- Supports the underside of the left thigh, seen from the front, through a cushion, in a leg exoskeleton.
- Datum: the knee axis and the line from knee to hip.
- Thigh bar, outside the leg: a flat inner face 50 mm wide, with an open 30 mm channel along it. M5 threads 85, 152 and 220 mm from the knee, 20 mm to each side of the bar's centre line. The thigh's upper bar, 20 mm thick, slides in the channel with 0.2 mm play, and the shell must keep it in.
- Behind the bar, 165 mm from the knee, the 22 mm handle of the thigh's lock pin is drawn out 2 mm outside the plane of the bar's inner face. At full knee bend, a lug of the shank passes 1 mm outside that plane.
- Cushion: its back is a trough of 110 mm radius, whose middle runs 79 mm inboard of the bar's face. It lies 151 mm behind the line at 95 mm from the knee, and 92 mm behind at 299 mm.
- Two pairs of 78 mm wide straps, 87 mm apart, start at the shell's two sides. Each end has two 5 mm rivets, 48 mm apart.
- Nothing may press into the cushion.
- Load: 500 N at the trough's middle. 300 a year.

The shell is a bracket and a trough in one sheet: 4 mm 6061-T6, laser cut, then rolled. No weld lies under the cushion.

The trough follows the cushion's back. Toward the bar it turns up through a 36 mm bend into a flat wall, which is screwed over the open channel and closes it into a box. On the inner side it ends in a straight 28 mm land, where the lap straps are riveted flat.

The 500 N acts about 77 mm from the wall, a moment of 38 N m. The trough is 212 mm long; less two countersunk rivet holes, its section modulus is 517 mm³. That gives about 75 MPa, roughly a quarter of yield.

The screw holes and the land's rivet holes are countersunk toward the cushion, so those heads lie flush. They are drilled in a jig after rolling, which would otherwise shift them. Powder coating finishes it.

The wall's upper edge stands 3 mm over the bar's. The countersinks of the three upper screws are 11.2 mm across and lie 5 mm from the bar's edge, so in a wall cut level with the bar they would break out by 0.6 mm and leave sharp nicks. Here 2.4 mm of metal stays outside them. The land's two free corners lie between the user's legs, where square ones could hurt, so they are rounded to 8 mm.

CAD program (build123d, mm):

```python
"""Left thigh shell, drawn as the right one and then mirrored.

The origin lies in line with the middle of the trough's inner face, 30 mm beyond its hip end: 328 mm from the knee along the line to the hip, and 84 mm behind that line.
x runs toward the bar, y toward the thigh, and z toward the hip, at 16 degrees to the line; the shell lies at z = -30 to -242.
Places along the bar are counted from the hip, which is 420 mm from the knee.
"""

import math
from collections import namedtuple
from build123d import *

LEG_X = 194
THIGH = 420
BAR_W = 30
BAR_T = 20
CHANNEL_W = 50
CHANNEL_PLAY = 0.2
LOWER_BAR = 280
WALL_SCREW_AT = (200, 268, 335)
PAD_X = 105
PAD_ALONG = 92
PAD_DROP = 84
PAD_TILT = 16
SHELL_T = 4
STRAP_Z = (120, 207)
STRAP_DROP = 60
STRAP_RIVET = 24
STRAP_HOLE = 5.2
RIVET_SINK = 9  # the strap rivets are closed flush: on the land toward the cushion, on the wall toward the outside
COARSE = {3: 0.5, 4: 0.7, 5: 0.8, 6: 1, 8: 1.25, 10: 1.5, 12: 1.75}
RIGHT = (1, 0, 0)
Bore = namedtuple("Bore", "at along d depth tap ream sink blind pitch", defaults=(False, False, 0, False, 0))
Run = namedtuple("Run", "start heading length radius")  # a straight, or an arc that turns left if its radius is positive


def polar(r, degrees):
    return r * math.cos(math.radians(degrees)), r * math.sin(math.radians(degrees))


def drill(bores):
    """Cuts holes in the piece being built. Under a blind thread or reamed hole, the drill goes deeper."""
    tools = []
    for b in bores:
        mouth = Plane(b.at, z_dir=b.along)
        tools.append(Solid.make_cylinder(b.d / 2, b.depth, mouth))
        if b.tap and b.blind:
            tools.append(Solid.make_cylinder((b.d - COARSE[b.d]) / 2, b.depth + 3 * COARSE[b.d], mouth))
        if b.ream and b.blind:
            tools.append(Solid.make_cylinder(b.d / 2 - 0.1, b.depth + 1.5, mouth))
        if b.sink:
            tools.append(Solid.make_cone(b.sink / 2, b.d / 2, (b.sink - b.d) / 2, mouth))
    add(tools, mode=Mode.SUBTRACT)


def turned_round(bore):
    """The same hole, drilled from its other end."""
    return bore._replace(at=tuple(Vector(bore.at) + Vector(bore.along) * bore.depth), along=tuple(-v for v in bore.along))


def along(run, s, left=0):
    """The point s along a run, and so far to its left."""
    if not run.radius:
        return run.start + Vector(*polar(s, run.heading)) + Vector(*polar(left, run.heading + 90))
    centre = run.start + Vector(*polar(run.radius, run.heading + 90))
    return centre + Vector(*polar(left - run.radius, run.heading + 90 + math.degrees(s / run.radius)))


def course(start, heading, *moves):
    """A centre line from lengths and (degrees to the left, radius) bends."""
    runs, at = [], Vector(start)
    for move in moves:
        angle, r = move if isinstance(move, tuple) else (0, 0)
        runs.append(Run(at, heading, math.radians(abs(angle)) * r if r else move, math.copysign(r, angle)))
        at, heading = along(runs[-1], runs[-1].length), heading + angle
    return runs


def beside(runs, left=0):
    return [Edge.make_three_point_arc(*(along(r, f * r.length, left) for f in (0, 0.5, 1))) if r.radius
            else Edge.make_line(along(r, 0, left), along(r, r.length, left)) for r in runs]


def upward(wire):
    face = Face(wire)
    return face if face.normal_at().Z > 0 else -face


def band(runs, thick, left=0):
    """The section of a bent strip."""
    sides = (left - thick / 2, left + thick / 2)
    ends = [Edge.make_line(*(along(r, s, side) for side in sides)) for r, s in ((runs[0], 0), (runs[-1], runs[-1].length))]
    return upward(Wire([*beside(runs, sides[0]), ends[1], *beside(runs, sides[1])[::-1], ends[0]]))


def across(run, s, z, d, thick, **more):
    """A hole through a strip's straight run."""
    return Bore(tuple(along(run, s, thick / 2) + Vector(0, 0, z)), (*polar(1, run.heading - 90), 0), d, thick, **more)


CHANNEL_IN = -(BAR_T + CHANNEL_PLAY) / 2
WALL_SCREWS = [(u, side * (BAR_W + CHANNEL_W) / 4) for u in WALL_SCREW_AT for side in (-1, 1)]
TROUGH_R = 112
TROUGH_IN = 33
TROUGH_OUT = 15
WALL_R = 36
LAND = 28
WALL_X = LEG_X + CHANNEL_IN - SHELL_T / 2 - PAD_X
WALL_FLAT = (WALL_X - TROUGH_R * math.sin(math.radians(TROUGH_OUT)) - WALL_R * (1 - math.sin(math.radians(TROUGH_OUT)))) / math.cos(math.radians(TROUGH_OUT))
SHELL_Z = (30, 242)
WALL_RISE = 3  # the wall stands so far over the bar's upper edge, to leave metal round the upper screws' countersinks


def trough(land, wall):
    start = Vector(0, TROUGH_R - SHELL_T / 2) + Vector(*polar(TROUGH_R, -90 - TROUGH_IN)) - Vector(*polar(land, -TROUGH_IN))
    return course(start, -TROUGH_IN, land, (TROUGH_IN + TROUGH_OUT, TROUGH_R), WALL_FLAT, (90 - TROUGH_OUT, WALL_R), wall)


def on_wall(u, n):
    """From along and above the thigh bar's centre line to the trough's height and length."""
    z, h, _ = Vector(u - PAD_ALONG, n + PAD_DROP).rotate(Axis.Z, PAD_TILT)
    return h, z


def wall_height(z, n):
    return (PAD_DROP + n + z * math.sin(math.radians(PAD_TILT))) / math.cos(math.radians(PAD_TILT))


THIGH_SHELL = trough(LAND, 140)
WALL_FACE, STRAP_H = WALL_X - SHELL_T / 2, [wall_height(z, -STRAP_DROP) for z in STRAP_Z]
WALL_HOLES = [Bore((WALL_FACE, *on_wall(u, n)), RIGHT, 5.5, SHELL_T, sink=11.2) for u, n in WALL_SCREWS]
THIGH_RIVETS = [*(Bore((WALL_FACE, h, z + side * STRAP_RIVET), RIGHT, STRAP_HOLE, SHELL_T) for h, z in zip(STRAP_H, STRAP_Z) for side in (-1, 1)),
                *(turned_round(across(THIGH_SHELL[0], LAND / 2, z + side * STRAP_RIVET, STRAP_HOLE, SHELL_T)) for z in STRAP_Z for side in (-1, 1))]
THIGH_SINKS = [turned_round(b)._replace(sink=RIVET_SINK) for b in THIGH_RIVETS]


def make_right_thigh_shell():
    floor, top = THIGH_SHELL[4].start.Y, CHANNEL_W / 2 + WALL_RISE
    nose = [on_wall(u, n) for u, n in ((THIGH - LOWER_BAR + 2, -CHANNEL_W / 2), (WALL_SCREW_AT[0] - 14, top))]
    with BuildPart() as shell:
        extrude(band(THIGH_SHELL[:4], SHELL_T).moved(Pos(0, 0, SHELL_Z[0])), amount=SHELL_Z[1] - SHELL_Z[0])
        # the land's free corners lie between the user's legs
        fillet([e for e in shell.edges() if any((e.center() - THIGH_SHELL[0].start - Vector(0, 0, z)).length < 1e-3 for z in SHELL_Z)], 8)
        with BuildSketch(Plane.YZ.offset(WALL_FACE)) as wall:
            Polygon((floor, SHELL_Z[0]), *nose, (wall_height(SHELL_Z[1], top), SHELL_Z[1]), (floor, SHELL_Z[1]), align=None)
            fillet(wall.vertices().sort_by(Axis.X)[-2:], 8)
        extrude(amount=SHELL_T)
        drill(WALL_HOLES + THIGH_SINKS)
    return shell.part


result = mirror(make_right_thigh_shell(), Plane.XY)
```
